The deck of an outdoor robot is made of two plates that meet in a seam across a sealed box. Foam under the seam keeps rain out, but between the box's walls nothing holds the foam up. This part does.

- Measure x from the robot's centre line and y from the seam, positive to the rear.
- The foam is 3 mm thick and is squeezed to 2 mm. It must be backed for at least 10 mm on both sides of the seam.
- The front plate has two M6 countersunk screws, at x = ±85, y = -11. The rear plate is a lid, and must lift off without disturbing this part.
- The side walls are 210 mm apart. Their bends, of 6 mm outer radius, widen that to 211.6 mm at 3 mm below the top, and to 222 mm at the top, where the foam lies.
- No water may pass the screws' threads.
- Load: the foam's back pressure only. Sixty a year.

A flat strip is enough: 210 x 32 mm, laser-cut from 3 mm mild steel and zinc plated. It lies where the walls' bends already curve away, so it can use the full 210 mm.

It reaches 20 mm ahead of the seam and 12 mm behind it. The longer side makes room for the screws, which hang the strip on the front plate alone. The lid can then come off by itself.

Two holes are reamed for blind self-clinching M6 nuts, pressed in from below. Their closed ends keep water out, and nobody has to hold a nut inside the box. The nuts' shanks are 8.73 mm and must drop in before they are pressed, which a hole of 8.71 mm would prevent. So the holes are 8.75 mm, with a tolerance of +0.08 mm and no minus, measured after plating. The corners have a 2 mm radius.

The screws are 170 mm apart, so the strip gives most in the middle. That is the place to watch in the spray test.

At its ends the strip alone would miss some of the foam. The walls' bends leave a groove there, 6 mm wide at the top, and over the first 2.7 mm nothing would touch the foam. A longer strip can't close it, since the bends are only 211.6 mm apart at its underside. So the frame's designer is asked for seam sealant in both grooves, level with the top of the walls and along the strip's whole 32 mm. It is laid before the front plate goes on and, once cured, trimmed to leave 211 mm for the strip. At 210 mm the strip drops in between, and the foam bridges the 0.5 mm left at each end. The model still lacks this sealant.

The part in OpenSCAD (millimetres):

```openscad
// Seam strip.

$fn = 96;

NUT_PLAY = 0.02;  // a self-clinching nut drops into its hole before it is pressed
TUB_X = 108;
SHEET = 3;
BLIND_NUT_SHANK = 8.73;  // M6 self-clinching nut
STRIP_SCREWS = [[-85, 3], [85, 3]];
STRIP_Y = [-6, 26];
WALL_IN = TUB_X - SHEET;  // beyond the strip's ends, sealant on the walls' bends must back the foam
CORNER_R = 2;
eps = 0.01;

nut_hole = BLIND_NUT_SHANK + NUT_PLAY;

// Backs the gasket under the deck's seam. Here y = 0 is the robot's centre, 14 mm ahead of the seam, and z = 0 is the face that the foam lies on.
module seam_strip() {
    translate([0, 0, -SHEET])
        linear_extrude(SHEET + 0)
            difference() {
                translate([0, (STRIP_Y[0] + STRIP_Y[1]) / 2])
                    offset(r = CORNER_R)
                        square([2 * (WALL_IN - CORNER_R), STRIP_Y[1] - STRIP_Y[0] - 2 * CORNER_R], center = true);
                for (p = STRIP_SCREWS)
                    translate(p)
                        circle(d = nut_hole);
            }
}

seam_strip();
```
